Inside the bottom of a plastic prosthetic socket, this piece spreads the pull of the four screws that hold the leg on. Its room is a pocket 50.4 mm square with 7.2 mm corners and a 2 mm radius round the floor; the wearer's liner rests 8.5 mm above that floor, so nothing may stand higher. Four M6 countersunk screws come down through it on a 36 mm square, centred in the pocket, and a bending moment of 120 N m loads one pair with 120 / 0.036 = 3.3 kN. It sits in sweat under suction, and 1,000 a year are needed.

Screw heads bearing straight on the plastic floor would sink in, so a metal plate fills the pocket and is bonded there. 6061 aluminium is enough: each screw of the loaded pair pulls with about 1.7 kN.

The plate is 50 mm square with 7 mm corners, and 8.4 mm thick. With 0.1 mm of adhesive beneath, it takes the full height from the pocket's floor to the liner's seat; at 8.5 mm the adhesive would lift its top 0.1 mm above that seat, where nothing may stand. The countersinks are 13.5 mm across and take the heads below that face. They leave 5 mm of full-depth hole beneath, but only 0.25 mm of rim at the plate's corners, so the plate can't shrink without cutting into them.

A 2 mm bevel round the lower edge clears the radius in the pocket's floor, even where the plate touches the pocket's wall; a sharp edge would hold the plate 1.1 mm up, and a 1.2 mm bevel still 0.1 mm. The middle has a 22 mm hole. All holes are milled from the top in one set-up; then the plate is turned over, faced to thickness and bevelled.

The model, in CadQuery:

```python
"""Anchor."""

import cadquery as cq

PLATE_R = 7
PLATE_HOLES = 36
ANCHOR_W, ANCHOR_T, ANCHOR_BEVEL = 50, 8.4, 2  # 0.1 is left for the adhesive; the bevel clears the radius in the pocket's floor


def countersunk(body, d, clear):
    """Clearance holes for ISO 10642 screws, at the points on the stack."""
    head = 1.12 * d + 0.03
    return body.cskHole(clear, 2 * head, 90)


anchor = (
    cq.Workplane("XY")
    .box(ANCHOR_W, ANCHOR_W, ANCHOR_T, centered=(True, True, False))
    .edges("|Z")
    .fillet(PLATE_R)
    .faces("<Z")
    .edges()
    .chamfer(ANCHOR_BEVEL)
    .faces(">Z")
    .workplane()
    .hole(22)
)
anchor = countersunk(anchor.rarray(PLATE_HOLES, PLATE_HOLES, 2, 2), 6, 6.6)

result = anchor
```
